This piece closes the top of a centrifuge tube and carries its screw cap. Take heights from the tube's tip.

Below is a medical polypropylene vessel, Ø99 outside and Ø95 inside, ending at 134.5 mm. Its rebate has a floor at 130.5 mm, a Ø96.6 step up to 132 mm, then a 45° slope to Ø97.6, which runs to the top. The joint is permanent and tight.

Above, the cap's flat ceiling stops on your rim at 181 mm. Its thread is round, right-hand, two-start, 4.2 mm pitch, nominal Ø63.6, with crests at Ø61.3, and needs 10.5 mm of engagement. Its sealing bead, Ø57.3 when free, sits at 175.5 to 176 mm and wants 0.5 mm of squeeze across. The cap's mouth, Ø65.8 inside, comes down to 162 mm.

Leave a 50 mm clear opening that pours without trapping liquid. Overtightening pulls on the neck with 300 N. Gamma sterilised; 200,000 a year.

I use the vessel's own medical polypropylene, so that the two fuse. The spigot is Ø97.2: it overlaps the lower step by 0.3 mm a side, to be melted by ultrasound, and has 0.2 mm of play in the upper one. A 0.6 mm bevel starts it.

From there a 2 mm wall rises at 45° to the neck, so liquid runs out when the tube is tipped. The neck is Ø60.8, which clears the cap's crests by 0.25 mm a side. The thread takes a band of Ø63.6 from 165.5 to 176 mm.

The bore is Ø56.8 at the bead and 56.5 at its narrowest. A 15° lead-in over the top 2 mm bends the cap's lip inward gently.

It is injection moulded between two splits, which free the thread. Rim and bore are shaped by one piece of steel, so no parting line crosses the seal. The bore widens upward and the inside below it never narrows downward, so both cores draw.

The model, in CadQuery:

```python
"""Shoulder."""

import math
import cadquery as cq

HEIGHT = 183
BODY_D, BODY_DRAFT = 99, 0.5  # outside at the seam, and the draft of the neck's bore in degrees
WALL = 2
CORNER_R = 8
SHOULDER_ANGLE = 45
COLLAR_D, COLLAR_Z, COLLAR_H = 63.5, 156, 4
LEDGE_H, BLEND_R = 0.5, 1  # the collar's sloping top, and its blends
NECK_D = 60.8
BORE_D, THROAT_Z = 56.8, 161  # moulded bore where the cap's plug seals, and its lower end
BORE_LEAD, LEAD_ANGLE = 2, 15  # its lead-in, which also clears the stiff root of the plug
RIM_R = 0.3  # both edges of the rim
SEAM_Z = 134.5
SPIGOT_H, SPIGOT_T, SPIGOT_BEVEL = 4, 1.1, 0.6
THREAD_D, PITCH, STARTS, TURNS = 63.6, 4.2, 2, 1.25
LAND_H, RUN_OUT = 5, 1  # plain neck above the thread, and the slope at each end
CAP_H = 21
CAP_TOP = 2
ROOT_R = 0.5  # inside corners
BEAD_DROP = 5
CAP_Z = HEIGHT - CAP_H
CEILING = CAP_H - CAP_TOP
RIM_Z = CAP_Z + CEILING
LEAD = PITCH * STARTS
THREAD_TOP = RIM_Z - LAND_H
THREAD_Z = THREAD_TOP - LEAD * TURNS
SPIGOT_Z = SEAM_Z - SPIGOT_H
SPIGOT_R = BODY_D / 2 - WALL + SPIGOT_T


def slope(angle):
    return math.tan(math.radians(angle))


def bore_r(z):
    """Radius of the neck's drafted bore at height z."""
    return BORE_D / 2 + (z - (RIM_Z - BEAD_DROP)) * slope(BODY_DRAFT)


body, collar, neck, thread = (d / 2 for d in (BODY_D, COLLAR_D, NECK_D, THREAD_D))
corner_z, lead_z = COLLAR_Z - (body - collar) * slope(SHOULDER_ANGLE), RIM_Z - BORE_LEAD
drop = WALL * slope((90 - SHOULDER_ANGLE) / 2)  # of the inner corners under the outer ones
corner, inner_corner = (body, corner_z), (body - WALL, corner_z - drop)
foot, inner_foot = (collar, COLLAR_Z), (collar - WALL, COLLAR_Z - drop)
ledge, neck_foot = (collar, COLLAR_Z + COLLAR_H), (neck, COLLAR_Z + COLLAR_H + LEDGE_H)
rim, mouth = (neck, RIM_Z), (bore_r(lead_z) + BORE_LEAD * slope(LEAD_ANGLE), RIM_Z)

half = cq.Sketch().polygon([
    (body - WALL, SPIGOT_Z), (SPIGOT_R - SPIGOT_BEVEL, SPIGOT_Z), (SPIGOT_R, SPIGOT_Z + SPIGOT_BEVEL),
    (SPIGOT_R, SEAM_Z), (body, SEAM_Z),  # spigot
    corner, foot, ledge, neck_foot,  # shoulder and collar
    (neck, THREAD_Z - RUN_OUT), (thread, THREAD_Z), (thread, THREAD_TOP), (neck, THREAD_TOP + RUN_OUT),  # thread
    rim, mouth, (bore_r(lead_z), lead_z), (bore_r(THROAT_Z), THROAT_Z),  # rim and bore
    inner_foot, inner_corner, (body - WALL, SPIGOT_Z),
])
for point, radius in ((corner, CORNER_R), (inner_corner, CORNER_R - WALL), (foot, BLEND_R), (ledge, BLEND_R),
                      (inner_foot, BLEND_R + WALL), (neck_foot, ROOT_R), (rim, RIM_R), (mouth, RIM_R)):
    half = half.reset().vertices(cq.selectors.NearestToPointSelector(point)).fillet(radius)
half.reset()

result = cq.Workplane("XZ").placeSketch(half).revolve(360, (0, 0, 0), (0, 1, 0))
```
